A 250 W motor turns at 1800 rpm, either way. This part carries its armature and drives the customer's machine. Stations are from the mounting face.

- Output to NEMA 56: 15.875 mm in diameter, from 4.5 to 52.3 mm ahead, for a 3/16 in key.
- Two bearings, bore 17 mm and 12 mm wide: 3 to 15 mm and 203.1 to 215.1 mm behind.
- Core, bore 23 mm, from 58.25 to 108.25 mm behind. It passes on up to 13.2 N m.
- Commutator, bore 22 mm, from 141 to 177 mm behind.
- Both are pushed on from the rear and must run true without keys.
- Insulating sleeves, bores 24.6 mm ahead of the core and 23.2 mm behind it.
- Load: 400 N sideways at the middle of the output, and 150 N thrust either way.
- Make 12,000 a year.

Bending peaks at the front bearing's centre, 37.4 mm behind the belt's pull: 400 N x 37.4 mm = 15 N m, or 31 MPa in a 17 mm journal. That is well below what C45 steel stands in endless bending, so the bearings and the standard set the diameters. The shaft is turned between centres. Journals, output and commutator seat are then ground, so they run true to each other.

Diameters step down from a 24.4 mm collar to the rear, because core and commutator come on from there. The collar stops the core at one end and the front bearing at the other.

Each press seat is 0.05 mm over its bore. The core's seat is knurled to that size; the program draws it smooth. Behind it, a land 0.2 mm under the bore leads to a 2 mm taper up to the seat. The part slides freely until its last stretch, and starts straight.

The keyseat is 4.78 mm wide with its floor 13 mm from the far side. It runs out at the tip, so the key slides in from the end.

CAD program (OpenSCAD, mm):

```openscad
// Shaft.

$fn = 96;

SHAFT_D = 15.87;
SHAFT_TIP = 52.3;
SHAFT_SHOULDER = 4.5;
CENTRE_D = 5;
// keyseat for a 3/16 in key; the floor from the far side
KEY_W = 4.78;
KEY_FLOOR = 13;
KEY_START = 13;
SHELL_L = 113.5;
SHELL_FRONT = -26.5;
SHELL_REAR = SHELL_FRONT - SHELL_L;
MIDDLE = SHELL_FRONT - SHELL_L / 2;
BEARING_BORE = 17;
BEARING_W = 12;
FRONT_SEAT = -3;
BEARING_AT = FRONT_SEAT - BEARING_W;
REAR_FLOOR = -77.5;
SHIM_T = 0.5;
WAVE_H = 1.9;
CORE_L = 50;
CORE_BORE = 23;
// core and commutator slide along a land, and up a taper to their seats
COLLAR_D = 24.4;
PRESS = 0.05;
LAND_PLAY = 0.2;
LEAD_IN = 2;
COMMUTATOR_BORE = 22;
COMMUTATOR_AT = -159;
COMMUTATOR_HUB_L = 36;
SHAFT_END = SHELL_REAR + REAR_FLOOR + SHIM_T + WAVE_H;
JOURNAL_D = BEARING_BORE + 0.01;  // m5
CORE_SEAT = CORE_BORE + PRESS;
CORE_STOP = MIDDLE + CORE_L / 2;
COMMUTATOR_SEAT = COMMUTATOR_BORE + PRESS;
COMMUTATOR_STOP = COMMUTATOR_AT + COMMUTATOR_HUB_L / 2;
eps = 0.01;

// Revolves an outline of [radius, z] points about z.
module turned(points) {
    rotate_extrude() polygon(points);
}

// A place that faces outward from the axis, with its y along the axis.
module radial(angle, radius, z) {
    rotate([0, 0, angle]) translate([radius, 0, z]) rotate([90, 0, 90]) children();
}

// The shaft behind its collar, as [diameter, station]: seat, taper and land for the core, then for the commutator.
function rear_steps() =
    let (core_end = CORE_STOP - CORE_L,
         hub_end = COMMUTATOR_STOP - COMMUTATOR_HUB_L,
         core_land = CORE_BORE - LAND_PLAY,
         hub_land = COMMUTATOR_BORE - LAND_PLAY)
    [[CORE_SEAT, CORE_STOP], [CORE_SEAT, core_end],
     [core_land, core_end - LEAD_IN], [core_land, COMMUTATOR_STOP + 1],
     [COMMUTATOR_SEAT, COMMUTATOR_STOP], [COMMUTATOR_SEAT, hub_end],
     [hub_land, hub_end - LEAD_IN], [hub_land, SHAFT_END + BEARING_W]];

module shaft() {
    journal = JOURNAL_D / 2;
    collar = COLLAR_D / 2;
    difference() {
        turned([
            [0, SHAFT_TIP], [SHAFT_D / 2 - 1, SHAFT_TIP], [SHAFT_D / 2, SHAFT_TIP - 1], [SHAFT_D / 2, SHAFT_SHOULDER],
            [journal, SHAFT_SHOULDER - 0.6], [journal, BEARING_AT], [collar, BEARING_AT], [collar, CORE_STOP],
            for (step = rear_steps()) [step[0] / 2, step[1]],
            [journal, SHAFT_END + BEARING_W], [journal, SHAFT_END + 1], [journal - 0.5, SHAFT_END], [0, SHAFT_END]
        ]);

        // 60 degree centre holes
        for (hole = [[SHAFT_TIP, -1], [SHAFT_END, 1]]) {
            end = hole[0];
            inward = hole[1];
            turned([
                [0, end - inward * eps], [CENTRE_D / 2, end - inward * eps], [CENTRE_D / 2, end],
                [0, end + inward * CENTRE_D / 2 / tan(30)]
            ]);
        }

        // keyseat, with a round end
        radial(90, KEY_FLOOR - SHAFT_D / 2, SHAFT_TIP)
            linear_extrude(5)
                hull()
                    for (side = [-1, 1])
                        translate([0, side * (SHAFT_TIP - KEY_START - KEY_W / 2)]) circle(d = KEY_W);
    }
}

shaft();
```
